This is the belt on which a ball-shaped indoor robot drives, 120,000 a year.

Datum: the line midway between its two axles, 20.5 mm above the floor; x is measured from the robot's middle plane.
- Two wheels 41 mm apart, 18.5 mm in radius, each with 30 pockets. A pocket is 1.4 mm deep, 1.8 mm wide at its floor and open from x 22.5 to 28.5.
- The bay's ceiling is 22 mm above the datum and its side wall is at x 33.
- The belt is fitted by hand over the fixed wheels and must stay tight without a tensioner.
- Its drive can pull with up to 3.3 N. It must grip hard floors without marking them.
- A knocked-over robot rolls upright over the belt's outer edge. The ball has a 58 mm radius about a centre 32 mm above the datum, at x 0. The less the edge stands out of that ball, the better.

Grip, stretch and wear together point to TPU, at 80 Shore A, moulded as a closed loop, with no joint to fail.

The axle height leaves 2 mm for the belt's thickness. It is moulded for axles 39 mm apart and fitted over 41. Round its bending line it grows from 200 to 204 mm, or 2 %, which keeps it tight by itself. The tension is about 3 N a run by estimate.

Fifty teeth, 1.2 mm high and 5.7 mm wide, have one even pitch of 4.0 mm on that line. Stretched, this becomes 4.08 mm against the wheel's 4.06, so the teeth meet their pockets.

The belt is 7.5 mm wide and smooth outside. Its outer shoulder is crowned over 4.5 mm. At mid-length a square edge would stand √(28.8² + 52.5²) - 58 = 1.9 mm outside the ball; the crown leaves 0.6. Near the wheels the edge still stands out further, so righting must be tested.

The model, in CadQuery:

```python
"""Track, as moulded. The origin is midway between the axles, 25.5 mm out from the robot's middle plane; z points outward, x down, and y runs from axle to axle."""

from math import degrees, pi
import cadquery as cq

AXLE_Y, AXLE_Z = 20.5, 20.5
TRACK_IN = 4.2
TRACK_OUT = 3.3
TRACK_T = 2
CROWN_W, CROWN_LAND = 4.5, 0.3  # the ball rolls back upright over the belt's crowned outer shoulder
TRACK_SHORT, PITCH_LINE = 1, 0.9  # 80 Shore A, this much short at each wheel: 2 % of stretch, 3 N a run; it bends about a line 0.9 from its inside
TOOTH_H = 1.2
TOOTH_W = 5.7
TOOTH_ROOT = 2
TOOTH_TIP = 1.4
TRACK_TEETH = 50
WHEEL_R = AXLE_Z - TRACK_T

end, r = AXLE_Y - TRACK_SHORT, WHEEL_R + PITCH_LINE
bend, pitch = pi * r / 2, (2 * pi * r + 4 * end) / TRACK_TEETH  # one pitch all round, on the line about which the belt bends
places = []
for k in range(TRACK_TEETH // 2):
    s = (k + 0.5) * pitch - bend - end  # from the middle of a straight run
    angle = degrees((max(s - end, 0) + min(s + end, 0)) / r)
    places.append(cq.Location((0, max(-end, min(s, end)), 0), (0, 0, 1), angle) * cq.Location((WHEEL_R, 0, 0)))

section = (
    cq.Workplane("XZ", origin=(0, end, 0))
    .moveTo(WHEEL_R, TRACK_OUT)
    .lineTo(WHEEL_R, -TRACK_IN)
    .lineTo(AXLE_Z - 0.7, -TRACK_IN)
    .tangentArcPoint((AXLE_Z, 0.7 - TRACK_IN), relative=False)
    .lineTo(AXLE_Z, TRACK_OUT - CROWN_W)
    .tangentArcPoint((WHEEL_R + CROWN_LAND, TRACK_OUT), relative=False)
    .close()
)
run = section.extrude(2 * end)
belt = run.union(section.toPending().revolve(180, (0, 0), (0, 1)))
belt = belt.union(belt.rotate((0, 0, 0), (0, 0, 1), 180))  # the belt's second half is the first one turned about

tooth = (
    cq.Workplane("XY")
    .polyline([(-TOOTH_H, -TOOTH_TIP / 2), (0.2, -TOOTH_ROOT / 2), (0.2, TOOTH_ROOT / 2), (-TOOTH_H, TOOTH_TIP / 2)])
    .close()
    .extrude(TOOTH_W / 2, both=True)
    .val()
)
teeth = cq.Workplane("XY").newObject([tooth.moved(place) for place in places])

result = belt.union(teeth).union(teeth.rotate((0, 0, 0), (0, 0, 1), 180))
```
